The underside of a robot's base has a round service opening, closed by a flat steel plate. Water from hosing collects there, and the joint must meet IP67.

What is fixed:
- The opening is 162 mm in diameter. A step round it, out to 174 mm, is 1.4 mm deep.
- The plate is 192 mm across and 3 mm thick. Eight M4 screws on a 182 mm circle pull it metal to metal against the base, over the step.

What the seal must do:
- Fill the step's depth with lasting pressure, without bowing the plate between screws.
- Stay in place overhead while the plate is offered up.
- Withstand mild cleaning agents from 0 to 40 °C.
- Go back into use after the plate has been opened.

400 a year.

Solid rubber in a flat step would need a high force to compress, and the plate would bow between its screws. Closed-cell EPDM foam yields easily, takes up no water through its cells and stands mild cleaners.

A 2 mm sheet squeezed into 1.4 mm is compressed by 30%. The step sets this, not the fitter.

The ring is 173.6 mm outside and 162.6 mm inside. It is 5.5 mm wide in a 6 mm step, which leaves 0.2 mm at the outer wall and 0.3 mm at the opening, so it drops in without folding. The screws lie outside it, and it needs no holes.

An adhesive back holds it to the base during overhead assembly. A steel-rule die cuts it in one stroke and is cheap enough for 400 a year.

The part in OpenSCAD (millimetres):

```openscad
// Bottom gasket.

$fn = 360;

GASKET_SHEET = 2;  // closed-cell sponge as cut
REBATE = 6;  // width of a rebate
BOTTOM_OPENING = 162;
eps = 0.01;

// Outside and inside of the gasket round a window
outer = BOTTOM_OPENING + 2 * (REBATE - 0.2);
inner = BOTTOM_OPENING + 2 * 0.3;

module discs(d) {
    circle(d = d);
}

module gasket_flat() {
    difference() {
        discs(outer);
        discs(inner);
    }
}

thickness = GASKET_SHEET;

linear_extrude(thickness)
    gasket_flat();
```
